The upright inside a robot figure's chest. Heights are from its lower end.

- Lower end: welded to a flat steel foot with a 32 mm cable hole in its middle.
- Front: a steel cross bar, 50 high and centred at 263, is welded on; it carries arms, head and chest.
- Back: two 38 mm high steel strips, centred at 62 and 258, are welded on and hold a screen.
- Three leads, of 4, 4 and 5 mm, come up from below. They leave at the back at 108, between the strips, through a grommet for a 20 mm hole.
- Load: 60 N at 333, from any side.
- Dry, hidden; 300 a year.

The upright needs flat faces front and back for welding, and a hollow for the leads. Square tube in S235, 40 x 40 x 2, gives both and needs only a saw cut and one hole.

The length of 288 mm ends level with the top of the cross bar, 263 + 25, so the bar is backed over its full height.

The 20 mm hole for the leads is in the back wall at 108. It leaves 10 mm of wall on each side and lies 17 mm above the lower strip.

The push makes 20 N m at the foot, about 6 MPa, and much the same at the hole, where the lever is shorter but a wall is cut. Strength would allow a smaller tube. This width is there for the grommet and for the welds to the strips.

The model, in CadQuery:

```python
"""Spine tube."""

import cadquery as cq

WALL = 3
WAIST_Z = 1050
SHOULDER_Z = 1315
RAIL_WALL = 2
PLATE_T = 5
MAST = 40
LOOM_HOLE = 20
SPINE_LOOM_Z = 1160
WAIST_PLATE_TOP = WAIST_Z - WALL
SPINE_Z = WAIST_PLATE_TOP + PLATE_T
YOKE = (280, 50)
SPINE_TOP = SHOULDER_Z + YOKE[1] / 2

size = MAST
wall = RAIL_WALL
length = SPINE_TOP - SPINE_Z

bore = (
    cq.Workplane("XY")
    .rect(size - 2 * wall, size - 2 * wall)
    .extrude(length)
    .edges("|Z")
    .fillet(wall)
)
loom_hole = (
    cq.Workplane("YZ", origin=(0, 0, SPINE_LOOM_Z - SPINE_Z))
    .circle(LOOM_HOLE / 2)
    .extrude(size)
)

tube = (
    cq.Workplane("XY")
    .rect(size, size)
    .extrude(length)
    .edges("|Z")
    .fillet(2 * wall)
    .cut(bore)
    .cut(loom_hole)
)

result = tube
```
